Under a robot's cabinet, cables and bare metal would show above the open slot through which its scanners look. A cover is needed there. Heights are from the cabinet frame's lower edge, positions from its centre, y rearward.

- The frame is 450 by 640 mm, with corners of 60 mm; the cover should continue its line.
- A cable bundle crosses inside, down to 18 mm below the frame.
- Nothing may hang lower than 45 mm, or it comes too near the scanners.
- Four hexagon posts, 17 mm across flats, pass at (±150, ±158), and a 32 mm cable tube at (0, −115).
- It hangs from a deck 22 mm above the frame's edge, which has screw holes at (±190, ±158).
- It carries only its own weight and is wiped daily.
- 200 a year.

A shallow tray, open at the top, hides everything in one piece. At 200 a year and this size an injection mould would not pay, so it is vacuum-formed from 3 mm ABS.

The rim is 450 by 640 mm with 60 mm corners and sits 1 mm under the frame. The tray is 36 mm deep: the cables have room above its floor, and its underside is 37 mm below the frame, clear of the limit. The walls lean in by 3° so that the part leaves its tool, and the lower edge is rounded to 6 mm.

After forming, the floor is routed for the posts and the tube. A post measures 19.6 mm over its corners, so a 23 mm hole passes it at any angle. The tube's hole is 36 mm, 2 mm clear all round. The floor has no screw holes: the threaded bosses that hang it from the deck are bonded inside.

The model, in build123d:

```python
"""Plinth."""

import math
from build123d import *

SIDES = (1, -1)
ENDS = (-1, 1)


def four(x, y):
    """The corners of a rectangle about the origin."""
    return [(side * x, end * y) for end in ENDS for side in SIDES]


HALF_W, HALF_L, CORNER_R = 225, 320, 60
DUCT_AT = (0, -115)
PILLAR_X = 150
PILLAR_Y = 158
PILLARS = four(PILLAR_X, PILLAR_Y)
PLINTH_Z, PLINTH_TOP, FORMED_T, FORMED_R, DRAFT = 257, 293, 3, 6, 3
PLINTH_POST_D, PLINTH_DUCT_D = 23, 36


def level(z):
    """Sketch plane in x and y; it faces up."""
    return Plane.XY.offset(z)


def rounded(plane, centre, width, height, radius=0):
    """A rectangle; a radius of half its shorter side makes it a slot."""
    with BuildSketch(plane) as sketch:
        with Locations(centre):
            if radius >= min(width, height) / 2:
                SlotOverall(max(width, height), min(width, height), rotation=90 * (height > width))
            elif radius:
                RectangleRounded(width, height, radius)
            else:
                Rectangle(width, height)
    return sketch.sketch


def holes(plane, spots, d, depth, mode=Mode.SUBTRACT):
    """Round holes or bosses, from a plane into what lies behind it."""
    with BuildSketch(plane) as sketch:
        with Locations(*spots):
            Circle(d / 2)
    extrude(sketch.sketch, amount=-depth, mode=mode)


def rim(z, inset, past):
    """The body's outline at a formed cover's rim, drawn in by inset and carried past the rim along the draft."""
    inset -= past * math.tan(math.radians(DRAFT))
    return rounded(level(z - past), (0, 0), 2 * (HALF_W - inset), 2 * (HALF_L - inset), CORNER_R - inset)


def plinth_body(inset, past=0):
    """The plinth upside down, as it is formed, from its rim."""
    with BuildPart() as body:
        extrude(rim(0, inset, past), amount=PLINTH_TOP - PLINTH_Z - inset + past, taper=DRAFT)
        fillet(body.faces().sort_by(Axis.Z)[-1].edges(), FORMED_R - inset)
    return body.part


height = PLINTH_TOP - PLINTH_Z
with BuildPart() as plinth:
    add(plinth_body(0))
    add(plinth_body(FORMED_T, 1), mode=Mode.SUBTRACT)
    holes(level(height), PILLARS, PLINTH_POST_D, FORMED_T)
    holes(level(height), [DUCT_AT], PLINTH_DUCT_D, FORMED_T)

result = plinth.part
```
